The thermal camera of a robot's head needs a housing that tilts with it. Measure from the tilt axis, which runs sideways through the housing's middle.

- Inner side: a hub with a 50 mm flange and a 28 mm spigot that reaches in. Its three M3 countersunk screws, on a 38 mm circle with one to the rear, are put in from the hub's side.
- Front: a bezel closes the housing 76 mm ahead. Rear: a lid, 64 mm behind. Both have square spigots 9 mm long, 85.6 wide in front and 85.3 at the rear, with screw holes from below, 26 mm to each side and 4.5 in from the end.
- Top: a sun shield with M3 screws on the centreline, 51 ahead and 29 behind.

The column's top is 109 mm below the axis, and the housing tilts 90° both ways. Allow for a 50 N knock at the front. 50 a year.

Two square spigots, one at each end, ask for a square tube. Box section of 92 × 92 × 3 mm in 6063-T6 gives 86 mm inside, 0.2 mm round the front spigot and 0.35 round the rear one. This is no stock size: it is extruded to order on a die of its own. 50 a year take only 7 m of it, or 19 kg, so the die and the smallest lot weigh on the price. An extruded inside can come out some tenths small, and the front spigot would then not go in, so both mouths are milled to 86 mm, 10 mm deep. The tube is sawn to 140 mm, milled and drilled, then painted. Its corners have a 12 mm radius. Tilted, they swing √(76² + 46²) = 89 mm from the axis, clear of the column.

Only the inner wall has the 28.1 mm hole for the hub; the outer one stays closed. The hub's three screws and the shield's two hold in threads cut straight into the wall, six turns of M3 in 3 mm. So no nuts are needed inside.

A knock of 50 N at the front makes 3.8 N m about the axis, or 3.8 / 0.019 / 3 = 67 N on each hub screw.

The lids' screws pass plain holes in the underside, where they are hardly seen.

The part in FreeCAD (millimetres):

```python
"""Left pod tube."""

import math
import FreeCAD as App
import Part
from FreeCAD import Vector

CLEAR = {2: 2.4, 2.5: 2.9, 3: 3.4, 4: 4.5, 5: 5.5, 6: 6.6, 8: 9}
UP = Vector(0, 0, 1)
DOWN = Vector(0, 0, -1)


def sin(degrees):
    return math.sin(math.radians(degrees))


def cos(degrees):
    return math.cos(math.radians(degrees))


def circle_of(radius, count, first=0):
    return [(radius * cos(first + 360 * k / count), radius * sin(first + 360 * k / count)) for k in range(count)]


def both(value):
    return (-value, value)


def rounded_bar(size, radius, start, end):
    """A square bar along y with rounded long edges."""
    bar = Part.makeBox(size, end - start, size, Vector(-size / 2, start, -size / 2))
    return bar.makeFillet(radius, [e for e in bar.Edges if e.BoundBox.YLength > 1])


def drill(at, along, d):
    """A hole through the wall: a thread at its major diameter."""
    return Part.makeCylinder(d / 2, POD_WALL + 1.3, at - along * 0.3, along)


POD, POD_WALL, POD_R, POD_YS, LID_SPIGOT = 92, 3, 12, (-76, 64), 9
POD_SCREWS = circle_of(19, 3, 90)
SHIELD_SCREW_YS = (-51, 29)


def lid_screws(width, height, y):
    """Two screws from below into the spigot of a tube's lid."""
    return [(Vector(x, y, -height / 2), UP) for x in both(width / 2 - 20)]


def pod_tube_holes(side):
    hub = [drill(Vector(-side * POD / 2, y, -side * x), Vector(side, 0, 0), 3) for x, y in POD_SCREWS]
    lids = [drill(at, way, CLEAR[3]) for y in (POD_YS[0] + LID_SPIGOT / 2, POD_YS[1] - LID_SPIGOT / 2) for at, way in lid_screws(POD, POD, y)]
    return hub + lids + [drill(Vector(0, y, POD / 2), DOWN, 3) for y in SHIELD_SCREW_YS]


side = -1

tube = rounded_bar(POD, POD_R, POD_YS[0], POD_YS[1])
tube = tube.cut(rounded_bar(POD - 2 * POD_WALL, POD_R - POD_WALL, POD_YS[0] - 1, POD_YS[1] + 1))
tube = tube.cut(Part.makeCylinder(28.1 / 2, POD, Vector(0, 0, 0), Vector(-side, 0, 0)))
tube = tube.cut(pod_tube_holes(side))

result = tube
Part.show(result)
```
